Two bearing inner rings on a 6 mm lead screw shaft have to be clamped against a shoulder, and must stay clamped while the screw reverses all day and sometimes stalls at 630 N of thrust. The shaft carries an M6 × 0.75 thread. The part bears on a washer 8 mm in outside diameter and turns with the shaft inside a stationary recess 14.5 mm across, whose end wall is 5.5 mm from the washer's face.

It is tightened to 2 N m before the recess is closed over it, and service people must be able to undo it without spoiling the shaft's fine thread. One goes into each stage, 300 a year.

At 2 N m the nut clamps with about 2,000/(0.2 × 6) = 1.7 kN, well above the 630 N stall, so the rings never part from the shoulder. I turn and tap it from 11SMnPb30 bar and face both sides, because a nut that bears unevenly would bend the shaft.

It is 13 mm in diameter and 5 mm long. That leaves 0.75 mm all round, 0.45 mm over its set screw and 0.5 mm at the end of the recess, and gives about six full turns of thread. Two flats 11 mm apart take a thin spanner.

Reversing drives shake nuts loose, and a plain jam nut won't fit in 5.5 mm. One M3 hole through the round side takes a set screw with a brass tip, which grips the fine thread without marking it. Flats and hole are milled after turning. The nut is blackened.

The model, in build123d:

```python
"""Lock nut."""

from collections import namedtuple
from build123d import *

Thread = namedtuple("Thread", "name d pitch drill clearance head_d head_h key counterbore")
M3 = Thread("M3", 3, 0.5, 2.5, 3.4, 5.5, 3, 2.5, 6)
M6_FINE = Thread("M6x0.75", 6, 0.75, 5.25, 6.4, 10, 6, 5, 11)
MOUTH = 0.2  # chamfer at a tapped hole
LEAD_IN = 0.3  # chamfer round the nut's outer rims
TAP_RUNOUT = 3  # pitches drilled beyond a blind thread
LOCK_NUT_D, LOCK_NUT_L, LOCK_NUT_AF = 13, 5, 11
REAR = (0, 1, 0)
UP = (0, 0, 1)
DOWN = (0, 0, -1)
STANDING = (Align.CENTER, Align.CENTER, Align.MIN)


def facing(normal, points):
    """Places on a face that looks along normal."""
    return Locations(*[Plane(point, z_dir=normal).location for point in points])


def tapped(thread, depth):
    CounterSinkHole(thread.d / 2, thread.d / 2 + MOUTH, depth, 90)
    Hole(thread.drill / 2, depth + TAP_RUNOUT * thread.pitch)


with BuildPart() as nut:
    Cylinder(LOCK_NUT_D / 2, LOCK_NUT_L, align=STANDING)
    chamfer(nut.edges().filter_by(GeomType.CIRCLE), LEAD_IN)
    Box(LOCK_NUT_AF, 2 * LOCK_NUT_D, LOCK_NUT_L, align=STANDING, mode=Mode.INTERSECT)
    for normal, z in ((DOWN, 0), (UP, LOCK_NUT_L)):
        with facing(normal, [(0, 0, z)]):
            tapped(M6_FINE, LOCK_NUT_L)
    with facing(REAR, [(0, LOCK_NUT_D / 2, LOCK_NUT_L / 2)]):
        Hole(M3.d / 2, LOCK_NUT_D / 2)

result = nut.part
```
